Two brass brush guides at 24 V must be held in a small motor, insulated from all else. The plate that does it is needed 30,000 times a year.

Datum: the shaft's axis. X is the line of the brushes, Y is square to it.
- Mounting: four bosses at X ±20, Y ±12 mm, for 2.9 mm tapping screws. The same screws clamp the guides' feet and the terminals.
- Guides: each has two 2.2 mm locating holes, at X 17.5, Y ±6 mm, and mirrored. The feet are 0.4 mm thick.
- A 23 mm commutator turns in the plate's middle.
- Room: 54.7 mm round. Two 4 mm screws pass at Y ±24.9 mm.
- Sparks, carbon dust and warmth from the brushes.

Sparks next to live metal ask for an insulator that does not keep burning, so the plate is PBT-GF30 of grade V0. The glass filling keeps it firm under the screws.

It is a flat moulding, 2 mm thick, with all holes and pegs on the mould's core and no slides. The outline is a 54.4 mm disc, cut to 34 mm between two flats. The flats leave almost 6 mm to the long screws on either side. A 24 mm hole clears the commutator by 0.5 mm all round.

Four 3.2 mm holes pass the screws. Four pegs, 2 mm thick and 1.5 mm high, enter the guides' holes, so each guide is already in line with the shaft when its screws are tightened and cannot turn with them.

The part in build123d (millimetres):

```python
"""Brush plate."""

from build123d import *

BRUSH_SCREW_PITCH = (40, 24)
CORE_DRAFT = 2.5
BRUSH_PLATE_T = 2
BRUSH_PLATE_D = 54.4
BRUSH_PLATE_W = 34
BRUSH_PLATE_BORE = 24
GUIDE_HOLE = 3.2
PEG_D = 2
PEG_H = 1.5
PEG_AT = (17.5, 6)
BRUSH_SCREWS = [(i * BRUSH_SCREW_PITCH[0] / 2, j * BRUSH_SCREW_PITCH[1] / 2) for j in (1, -1) for i in (-1, 1)]

with BuildPart() as plate:
    with BuildSketch():
        Circle(BRUSH_PLATE_D / 2)
        Rectangle(BRUSH_PLATE_D + 1, BRUSH_PLATE_W, mode=Mode.INTERSECT)
        Circle(BRUSH_PLATE_BORE / 2, mode=Mode.SUBTRACT)
        with Locations(*BRUSH_SCREWS):
            Circle(GUIDE_HOLE / 2, mode=Mode.SUBTRACT)
    extrude(amount=BRUSH_PLATE_T)
    with BuildSketch(Plane.XY.offset(BRUSH_PLATE_T)):
        with GridLocations(2 * PEG_AT[0], 2 * PEG_AT[1], 2, 2):
            Circle(PEG_D / 2)
    extrude(amount=PEG_H, taper=CORE_DRAFT)

result = plate.part
```
